The operator tips and pushes a gas cylinder truck by this part. It fixes to the backs of two vertical round uprights, 25.4 mm in diameter and 279.4 mm apart on centres. Datum is the plane through both upright centres.

- The uprights are free between 900 and 1,200 mm above the ground, and the grip belongs near 1,100 mm.
- The wheels reach 222 mm behind the datum. The grip should lie just beyond them, and nothing may pass 280 mm.
- The user pulls or pushes with up to 300 N at the middle of the grip, and also lifts or leans on it.

Bare or gloved hands hold it all day, sometimes in the rain. The shop has no press dies. Build 500 a year.

A flat strip folded to a U gives the grip and both arms in one piece, with two bends and no dies. It is 5 mm S235, laser cut, tumbled so its edges are safe for the hand, folded, and powder coated after welding.

The grip is 32 mm high and lies 226 mm behind the datum. Taken as a simple beam, it sees 300 × 279.4 / 4 / 133 mm³ = 157 MPa, below the yield of 235. The welded arms stiffen it further.

A single 32 mm strip end would be a short weld against an up or down load on a 213 mm arm. Each arm therefore forks into two prongs at 31 degrees, which meet the upright over a height of 154 mm. The prongs are centred on the tubes and cut square to stand on their backs. The crotch is rounded, and the bends have a 5 mm inside radius.

The model, in FreeCAD:

```python
"""Operator handle."""

from math import cos, radians, tan
import FreeCAD as App
import Part
from FreeCAD import Vector

PLATE = 5
BRAKE_R = 5
CLEAR_W = 244
SUPPORT_Y = CLEAR_W / 2 + PLATE
FOLD_Z = BRAKE_R + PLATE
TUBE_D = 25.4
TUBE_R = TUBE_D / 2
LEG_Y = SUPPORT_Y + TUBE_R
HANDLE_X = -226
HANDLE_H = 32
FORK_X, FORK_ANGLE = -114, 31
HANDLE_Y, PRONG_X = LEG_Y + PLATE / 2, -TUBE_R  # the prongs stand square on the backs of the uprights


def bent_block(x, y, radius):
    """A tall block from x to the origin, y to each side, with its back corners rounded."""
    block = Part.makeBox(-x, 2 * y, 2 * HANDLE_Y, Vector(x, -y, -HANDLE_Y))
    corners = [
        e for e in block.Edges
        if abs(e.CenterOfMass.x - x) < 1e-4 and abs(e.tangentAt(e.FirstParameter).z) > 0.99
    ]
    return block.makeFillet(radius, corners)


def handle_side():
    """The forked side profile of the operator handle, extruded across its whole width."""
    rise = (PRONG_X - FORK_X) * tan(radians(FORK_ANGLE)) + HANDLE_H / 2
    prong = HANDLE_H / cos(radians(FORK_ANGLE))
    crotch = (PRONG_X - (rise - prong) / tan(radians(FORK_ANGLE)), 0)
    points = [
        (HANDLE_X, -HANDLE_H / 2), (FORK_X, -HANDLE_H / 2),
        (PRONG_X, -rise), (PRONG_X, prong - rise),
        crotch,
        (PRONG_X, rise - prong), (PRONG_X, rise),
        (FORK_X, HANDLE_H / 2), (HANDLE_X, HANDLE_H / 2),
    ]
    half_width = HANDLE_Y + PLATE
    outline = Part.makePolygon([Vector(x, -half_width, z) for x, z in points + points[:1]])
    side = Part.Face(outline).extrude(Vector(0, 2 * half_width, 0))
    crotch_point = Vector(crotch[0], 0, 0)
    crotch_edge = min(side.Edges, key=lambda e: e.CenterOfMass.distanceToPoint(crotch_point))
    return side.makeFillet(PLATE / 2, [crotch_edge])


handle = (
    bent_block(HANDLE_X, HANDLE_Y, FOLD_Z)
    .cut(bent_block(HANDLE_X + PLATE, HANDLE_Y - PLATE, BRAKE_R))
    .common(handle_side())
)

result = handle
Part.show(result)
```
